A robot's telescopic camera lift needs its outermost, fixed tube, 100 a year. Measure from the tube's foot and the lift's axis. The foot stands on a plate with four M5 screws from below, 62.6 mm from both middle planes. The next tube is 126 mm square with 10 mm bevels and slides inside on pads 3.5 mm thick; its foot starts 36 mm up, rises 308 mm, and must still have about 160 mm of overlap. A ring closes the top with four M3 screws, 62.7 mm from both planes. An M8 x 1 limit switch sits 325 mm up in the middle of the left face. Cover brackets take two M4 screws each, 346 mm up and 9 mm either side of the middle, on the rear and right faces. The cover's opening is 144 mm square. The hardest push that the robot stands before it tips is 120 N, 1,415 mm above the foot.

Screws into both ends and smooth straight tracks for the pads point to an extrusion: 6063, sawn, drilled and tapped in a jig, and anodised.

The tube is 140 mm square outside with 3.5 mm walls. That leaves 133 mm inside, or 126 mm plus two pads. The corners are bevelled by 8 mm and are 9.7 mm thick there, so the end screws' threads are tapped straight into the profile, with no welded lugs. Inside, 1.6 mm stays free between the corners of the two tubes.

The length is 505 mm: 36 + 308 leaves 161 mm of overlap at the top of the stroke.

Bending doesn't set the wall. 120 N × 1,415 mm is 170 N m, and on a section modulus of about 100,000 mm³ that gives 2 MPa. The side threads need the thickness: 3.5 mm holds five turns of M4 and three and a half of M8 x 1. Two shallow lines run along each face.

CAD program (build123d, mm):

```python
"""Fixed tube."""

import math
from typing import NamedTuple
from build123d import *

PITCH = {3: 0.5, 4: 0.7, 5: 0.8, 6: 1, 8: 1.25, 12: 1.75}  # ISO 261 coarse threads
CLEARANCE = {3: 3.4, 4: 4.5, 5: 5.5, 6: 6.6, 8: 9, 12: 12.5}
SUNK_HEAD = 2.24  # ISO 10642: head over thread diameter
CLINCH = {4: (5.4, 7.9, 2), 5: (6.4, 8.7, 2), 6: (8.7, 11, 4)}  # self-clinching nuts: shank, body, height
SKIN = 3  # wall of the formed panels
BLOCK_W = 36
BODY_ANGLE_T = 3
TOWER_Z = 614
TOWER_SCREW = 18
PEDESTAL_Z = 247


class Tube(NamedTuple):
    across: float
    bevel: float
    length: float
    wall: float
    corner: float  # thickness behind the bevel, which takes the screws
    screw: int
    lines: int  # on each face
    pads: float = 0  # from the middle of a face


TUBES = (Tube(140, 8, 505, 3.5, 9.7, 5, 2), Tube(126, 10, 556, 2.5, 8.2, 4, 6, 35), Tube(114, 12, 538, 2.5, 8.2, 4, 2, 32), Tube(102, 14, 537, 2.5, 10, 4, 2, 21))
LINE_W, LINE_DEEP, LINE_FROM_BEVEL = 2.4, 0.5, 11  # lengthwise lines
MOUTH_SCREW_IN = 4.6
PAD = (18, 34)
PAD_LOW = 19
PAD_PEG_D = 6
PAD_PEG_PITCH = 23
FOOT_T = 12
NUT_L = 24


class Spindle(NamedTuple):
    """One stage of the telescopic lead screw, with ISO 2904 threads."""
    d: float
    lead: float
    length: float
    bearing: str
    nut_d: float
    nut_pcd: float


SPINDLES = (Spindle(16, 4, 362, "6001", 30, 48), Spindle(26, 3, 283, "6805", 38, 56), Spindle(34, 3, 263, "6807", 46, 56))
LIFT_TURNS = 77
HOME_SENSOR_THREAD = (8, 1)
TOP_SENSOR_EARLY = 7
UP = (0, 0, 1)
DOWN = (0, 0, -1)
LEFT = (1, 0, 0)
HANGING = (Align.CENTER, Align.CENTER, Align.MAX)
SIDES = (1, -1)


class Holes(NamedTuple):
    """Holes of one kind. Each place lies on the face where the tool enters, with its z pointing out of the work."""
    kind: str  # plain, clear, sunk, clinch, tapped (through) or blind (tapped)
    size: float
    depth: float
    places: list
    fine: float = 0  # pitch, if it isn't the coarse one

    @property
    def pitch(self):
        return self.fine or PITCH[self.size]

    @property
    def d(self):
        return CLEARANCE[self.size] if self.kind in ("clear", "sunk") else CLINCH[self.size][0] if self.kind == "clinch" else self.size


def facing(way, points):
    return [Plane(point, z_dir=way).location for point in points]


def on_corners(x, y, z):
    return [(x, y, z), (-x, y, z), (-x, -y, z), (x, -y, z)]


def drill(*groups):
    """Cuts the holes in the part that is being built. Under a blind thread the core drill goes three pitches on."""
    for holes in groups:
        with Locations(*holes.places):
            Cylinder(holes.d / 2, holes.depth, align=HANGING, mode=Mode.SUBTRACT)
            if holes.kind == "sunk":
                head = SUNK_HEAD * holes.size / 2
                Cone(0, head, head, align=HANGING, mode=Mode.SUBTRACT)
            if holes.kind == "blind":
                core, deep = (holes.size - holes.pitch) / 2, holes.depth + 3 * holes.pitch
                Cylinder(core, deep, align=HANGING, mode=Mode.SUBTRACT)
                with Locations((0, 0, -deep)):
                    Cone(0, core, 0.6 * core, align=HANGING, mode=Mode.SUBTRACT)


TOWER_BRACKETS = [Rot(0, 0, turn) * Pos(TUBES[0].across / 2, 0, TOWER_Z - SKIN - PEDESTAL_Z) * Rot(180, 0, 0) for turn in (90, 180)]  # on the fixed tube
TOWER_BRACKET_HOLES = (Holes("clear", 4, BODY_ANGLE_T, facing(LEFT, [(BODY_ANGLE_T, side * BLOCK_W / 4, TOWER_SCREW) for side in SIDES])),
                       Holes("tapped", 4, BODY_ANGLE_T, facing(DOWN, [(TOWER_SCREW, 0, 0)])))


def octagon(across, bevel, z=0):
    with BuildSketch(Plane.XY.offset(z)) as section:
        Rectangle(across, across)
        chamfer(section.vertices(), bevel)
    return section.sketch


def grown(tube, play):
    """The tube's outline with that play all round."""
    return octagon(tube.across + 2 * play, tube.bevel + play * (2 - math.sqrt(2)))


def corner_points(tube, z, inward=None):
    """Screw places behind the four bevels."""
    reach = (tube.across - tube.bevel) / 2 - (inward or tube.corner / 2) / math.sqrt(2)
    return on_corners(reach, reach, z)


def tube_section(tube):
    with BuildSketch() as section:
        add(grown(tube, 0))
        add(octagon(tube.across - 2 * tube.wall, tube.bevel + math.sqrt(2) * tube.corner - 2 * tube.wall), mode=Mode.SUBTRACT)
        with PolarLocations(tube.across / 2, 4), GridLocations(0, (tube.across - 2 * (tube.bevel + LINE_FROM_BEVEL)) / (tube.lines - 1), 1, tube.lines):
            Rectangle(2 * LINE_DEEP, LINE_W, mode=Mode.SUBTRACT)
    return section.sketch


def pad_places(k, sprung):
    """Pads of moving tube k, near its corners: solid ones on two faces, sprung ones on the two opposite. The upper ones meet the mouth ring at full stroke."""
    tube, retracted = TUBES[k], NUT_L + FOOT_T
    upper = TUBES[k - 1].length - retracted - SPINDLES[k - 1].lead * LIFT_TURNS - PAD[1] / 2
    return [Rot(0, 0, turn + 180 * sprung) * Plane.YZ.offset(tube.across / 2).location * Pos(side * tube.pads, z) for turn in (0, 90) for side in SIDES for z in (PAD_LOW, upper)]


TOP_SENSOR_HOLE = Holes("tapped", HOME_SENSOR_THREAD[0], TUBES[0].wall, facing(LEFT, [(TUBES[0].across / 2, 0, NUT_L + SPINDLES[0].lead * LIFT_TURNS - TOP_SENSOR_EARLY)]), HOME_SENSOR_THREAD[1])


def tube_holes(k):
    tube = TUBES[k]
    foot = Holes("blind", tube.screw, 16, facing(DOWN, corner_points(tube, 0)))
    top = Holes("blind", 5, 14, facing(UP, corner_points(tube, tube.length))) if k == 3 else Holes("blind", 3, 8, facing(UP, corner_points(tube, tube.length, MOUTH_SCREW_IN)))
    if k == 0:
        return foot, top, TOP_SENSOR_HOLE, Holes("tapped", 4, tube.wall, [bracket * place * Pos(0, 0, -BODY_ANGLE_T) for bracket in TOWER_BRACKETS for place in TOWER_BRACKET_HOLES[0].places])
    return foot, top, Holes("plain", PAD_PEG_D, tube.wall, [pad * Pos(0, side * PAD_PEG_PITCH / 2) for sprung in (False, True) for pad in pad_places(k, sprung) for side in SIDES])


k = 0

with BuildPart() as tube:
    extrude(tube_section(TUBES[k]), TUBES[k].length)
    drill(*tube_holes(k))

result = tube.part
```
